Behind the winding of a servo motor, one piece carries the rear shaft bearing and the holding brake. Datum: its front joint face on the motor axis, z rearward.

- Ahead: a 62 mm bore to centre in, sealed by a 1.5 mm O-ring. Potted winding fills it up to z = -17.5.
- Bearing 26 x 8 mm, z = -13 to -5, with a 0.2 mm shim before it; 80 N radial.
- Brake on a face at z = -4: 50 mm across with a 51 mm guard tube, four M3 x 12 screws from the front at radius 20 mm (0, 90, 180, 270 degrees), 4.5 N m. Its 25.96 mm pilot enters the bearing seat by 1 mm and holds the bearing against the shim.
- Leads, up to three abreast at 3 mm pitch, pass at radius 22.5 mm, at 225 and 315 degrees, then outside the guard.
- Four M4 screws at x, y = ±29.5 mm reach 8.8 mm in from the front.
- Behind: joint at z = 29 with a 1 mm gasket squeezed to 0.8 mm, spigot 63.46 mm across seating 2.6 mm deep, four M3 screws at x = ±26.9, y = ±10.9 mm.
- Outside 70 mm square; 5,000 a year.

Bearing, brake and both joints must share one axis, so I put them in one piece. Its bosses, windows and thin walls suit a die casting in A380. Seats, joint faces and spigot are turned.

A nose reaches 15 mm into the front bore and ends in a 3.5 mm bearing wall, which leaves 2.5 mm to the winding. The bearing hub is 33 mm across at its root, 3.1 to 3.5 mm thick round the seat, and a lip ahead of the bearing stops the shim. Four arms from the hub carry the brake screws, whose heads sink 3 mm into the wall. The lead windows lie between these arms.

Behind, the room is square with 3.2 mm walls, so leads can bow into its corners. It is turned to 51.6 mm where bosses would touch the guard. The rear register of 63.5 mm is turned in the four side bosses and in two small lands above and below. M4 threads are 10 mm deep in the corner bosses.

The model, in build123d:

```python
"""Brake housing."""

from math import cos, radians, sin
from build123d import *

SQUARE, CORNER_R = 70, 6
BRAKE_HOUSING_AT = 113
BRAKE_JOINT_AT = 142
BORE = 62
SPIGOT_PLAY, SPIGOT_L, LEAD_IN, LEAD_IN_L = 0.04, 6, 0.5, 1.2
SPIGOT_D = BORE - SPIGOT_PLAY
GROOVE_D, GROOVE_W, GROOVE_FROM = 59.6, 2, 2
CORNER_SCREWS = 59  # square of the four M4 screws
STOCK, WALL, CORE_DRAFT, BOSS_DRAFT, CAST_R = 0.5, 3.2, 1.5, 3, 1  # die castings
ROOM, ROOM_R, FLOOR_R = SQUARE - 2 * WALL, 2.1, 0.8
M3 = 3
M3_CORE = 2.5
M3_CLEAR = 3.4
M4 = 4
M4_CORE = 3.3
M3_THREAD, M3_DRILL, M4_THREAD, M4_DRILL = 6, 7, 10, 12  # depths of blind tapped holes; the M3 holes here go 1 mm deeper
REAR_BEARING, REAR_BEARING_AT = (10, 26, 8), 100  # 6000
SHIM_T = 0.2
BRAKE_HOUSING_L, BRAKE_HOUSING_DRAFT = BRAKE_JOINT_AT - BRAKE_HOUSING_AT, 1
NOSE_L, NOSE_ROOM_D, NOSE_WALL = 15, 56, 3.5
REAR_HUB_D, REAR_LIP_D, BRAKE_BOSS_D, BRAKE_SINK_D, BRAKE_SINK = 33, 21, 8.5, 6, 3
REGISTER_D, REGISTER_DEEP, LAND_W, BRAKE_ROOM_D = 63.5, 2.6, 10, 51.6
TIE_BOSS, JOINT_BOSS_W, JOINT_SCREW_R, JOINT_SCREW_ANGLE = 9.3, 6, 29, 22
JOINT_SCREWS = (2 * JOINT_SCREW_R * cos(radians(JOINT_SCREW_ANGLE)), 2 * JOINT_SCREW_R * sin(radians(JOINT_SCREW_ANGLE)))
POWER_SIDE = 315
SIGNAL_SIDE = 225
NOSE_WINDOW = (22.5, 7.5, 20)  # radius, width and arc of the lead windows in the bearing wall
BRAKE_AT = 109
BRAKE_SCREW_R = 20


def polar(radius, angle):
    return radius * cos(radians(angle)), radius * sin(radians(angle))


def level(z):
    return Plane.XY.offset(z)


def facing_front(z):
    return Plane((0, 0, z), x_dir=(-1, 0, 0), z_dir=(0, 0, -1))


def section(*points):
    """A half section to revolve about z: (radius, z), or (radius, z, fillet)."""
    with BuildSketch(Plane.XZ) as half:
        Polygon(*[p[:2] for p in points], align=None)
        for p in points:
            if len(p) == 3:
                fillet(half.vertices().sort_by_distance((p[0], p[1], 0))[0], p[2])
    return half.sketch


def circles(diameter, places, plane=Plane.XY):
    with BuildSketch(plane) as pattern:
        with Locations(*places):
            Circle(diameter / 2)
    return pattern.sketch


def grid(width, height):
    return [(sx * width / 2, sy * height / 2) for sx, sy in ((1, 1), (-1, 1), (-1, -1), (1, -1))]


def around(radius, count, start=0):
    return [polar(radius, start + k * 360 / count) for k in range(count)]


CORNERS = grid(CORNER_SCREWS, CORNER_SCREWS)
BRAKE_SCREWS = around(BRAKE_SCREW_R, 4)


def lead_windows(plane, radius, width, arc, sides=(POWER_SIDE, SIGNAL_SIDE)):
    with BuildSketch(plane) as windows:
        for side in sides:
            with BuildLine(mode=Mode.PRIVATE):
                middle = CenterArc((0, 0), radius, side - arc / 2, arc)
            SlotArc(middle, width)
    return windows.sketch


def cored_room(plane, depth, angle, corner, ribs):
    """The room in a square casting, less its corner bosses and its ribs (x, y, width, height, radius)."""
    with BuildPart() as room:
        with BuildSketch(plane) as outline:
            Rectangle(ROOM, ROOM)
            with GridLocations(SQUARE, SQUARE, 2, 2):
                RectangleRounded(2 * corner, 2 * corner, corner - (SQUARE - CORNER_SCREWS) / 2, mode=Mode.SUBTRACT)
            for x, y, width, height, radius in ribs:
                with Locations((x, y)):
                    RectangleRounded(width, height, radius, mode=Mode.SUBTRACT)
            fillet([v for v in outline.vertices() if max(abs(v.X), abs(v.Y)) > ROOM / 2 - 0.01], ROOM_R)
        extrude(amount=depth)
        draft(room.faces().filter_by(Axis.Z, reverse=True), plane, angle)
        fillet(room.edges().group_by(Axis(plane.origin, plane.z_dir))[-1], FLOOR_R)
    return room.part


def spigot_line(face, way):
    """The turned line of a spigot with its O-ring groove, from the tip to the face that it stands on."""
    r, groove = SPIGOT_D / 2, GROOVE_D / 2
    line = [(r - LEAD_IN, SPIGOT_L), (r, SPIGOT_L - LEAD_IN_L), (r, GROOVE_FROM + GROOVE_W), (groove, GROOVE_FROM + GROOVE_W), (groove, GROOVE_FROM), (r, GROOVE_FROM), (r, 0)]
    return [(radius, face + way * z) for radius, z in line]


def brake_housing_casting():
    rear, floor = BRAKE_HOUSING_L + STOCK, NOSE_WALL - NOSE_L
    brake_seat, bearing_floor = BRAKE_AT - BRAKE_HOUSING_AT + STOCK, REAR_BEARING_AT - SHIM_T - BRAKE_HOUSING_AT + STOCK
    spigot, nose, room, seat, lip = BORE / 2 + STOCK, SPIGOT_D / 2 - LEAD_IN, NOSE_ROOM_D / 2, REAR_BEARING[1] / 2, REAR_LIP_D / 2
    bosses = [(x, y, SQUARE - JOINT_SCREWS[0] + JOINT_BOSS_W, JOINT_BOSS_W, JOINT_BOSS_W / 2 - 0.1) for x, y in grid(SQUARE, JOINT_SCREWS[1])]
    with BuildPart() as core:
        add(cored_room(facing_front(rear), rear + NOSE_L, CORE_DRAFT, TIE_BOSS, bosses))
        revolve(section((0, rear), (SQUARE, rear), (SQUARE, NOSE_WALL), (room, NOSE_WALL, CAST_R), (room - 0.6, floor, CAST_R), (0, floor)), Axis.Z, mode=Mode.INTERSECT)
    with BuildPart() as casting:
        with BuildSketch(facing_front(rear)):
            RectangleRounded(SQUARE, SQUARE, CORNER_R)
        extrude(amount=rear + STOCK, taper=BRAKE_HOUSING_DRAFT)
        # The nose reaches into the stator housing and carries the bearing wall
        revolve(section((0, 0), (spigot + 0.2, 0), (spigot, -SPIGOT_L), (nose, -SPIGOT_L), (nose - 0.25, -NOSE_L, CAST_R), (0, -NOSE_L)), Axis.Z)
        add(core.part, mode=Mode.SUBTRACT)
        # Lands for the register, above and below
        with BuildSketch(level(0)):
            with GridLocations(0, ROOM, 1, 2):
                RectangleRounded(LAND_W, 2.6, CAST_R)
        extrude(amount=rear, taper=CORE_DRAFT)
        # Bearing hub with the four bosses that the brake stands on
        with BuildSketch(level(floor)) as hub:
            Circle(REAR_HUB_D / 2)
            for angle in (0, 90):
                SlotCenterToCenter(2 * BRAKE_SCREW_R, BRAKE_BOSS_D, rotation=angle)
            fillet([v for v in hub.vertices() if Vector(v).length < REAR_HUB_D / 2 + 0.1], CAST_R)
        extrude(amount=brake_seat - floor, taper=BOSS_DRAFT)
        revolve(section((0, brake_seat), (seat - 0.3, brake_seat), (seat - 0.75, bearing_floor), (lip + 0.2, bearing_floor), (lip, -NOSE_L), (0, -NOSE_L)), Axis.Z, mode=Mode.SUBTRACT)
        extrude(lead_windows(facing_front(floor), *NOSE_WINDOW), NOSE_WALL, taper=2 * BOSS_DRAFT, mode=Mode.SUBTRACT)
    return casting.part


brake_seat, bearing_floor, ledge = BRAKE_AT - BRAKE_HOUSING_AT, REAR_BEARING_AT - SHIM_T - BRAKE_HOUSING_AT, BRAKE_HOUSING_L - REGISTER_DEEP
seat, register, brake = REAR_BEARING[1] / 2, REGISTER_D / 2, BRAKE_ROOM_D / 2
with BuildPart() as housing:
    add(brake_housing_casting())
    # Front face and spigot
    revolve(section(*spigot_line(0, -1), (SQUARE, 0), (SQUARE, -SPIGOT_L)), Axis.Z, mode=Mode.SUBTRACT)
    # Rear face, register, brake seat and bearing seat
    revolve(section((SQUARE, BRAKE_HOUSING_L), (register + 0.3, BRAKE_HOUSING_L), (register, BRAKE_HOUSING_L - 0.3), (register, ledge), (brake, ledge), (brake, brake_seat), (seat + LEAD_IN, brake_seat),
                    (seat, brake_seat - LEAD_IN), (seat, bearing_floor), (0, bearing_floor), (0, BRAKE_HOUSING_L + 1), (SQUARE, BRAKE_HOUSING_L + 1)), Axis.Z, mode=Mode.SUBTRACT)
    extrude(circles(M3_CLEAR, BRAKE_SCREWS), -NOSE_L, mode=Mode.SUBTRACT)
    extrude(circles(BRAKE_SINK_D, BRAKE_SCREWS, level(-NOSE_L)), BRAKE_SINK, mode=Mode.SUBTRACT)
    extrude(circles(M4, CORNERS), M4_THREAD, mode=Mode.SUBTRACT)
    extrude(circles(M4_CORE, CORNERS), M4_DRILL, mode=Mode.SUBTRACT)
    extrude(circles(M3, grid(*JOINT_SCREWS), level(ledge)), -M3_THREAD - 1, mode=Mode.SUBTRACT)
    extrude(circles(M3_CORE, grid(*JOINT_SCREWS), level(ledge)), -M3_DRILL - 1, mode=Mode.SUBTRACT)

result = housing.part
```
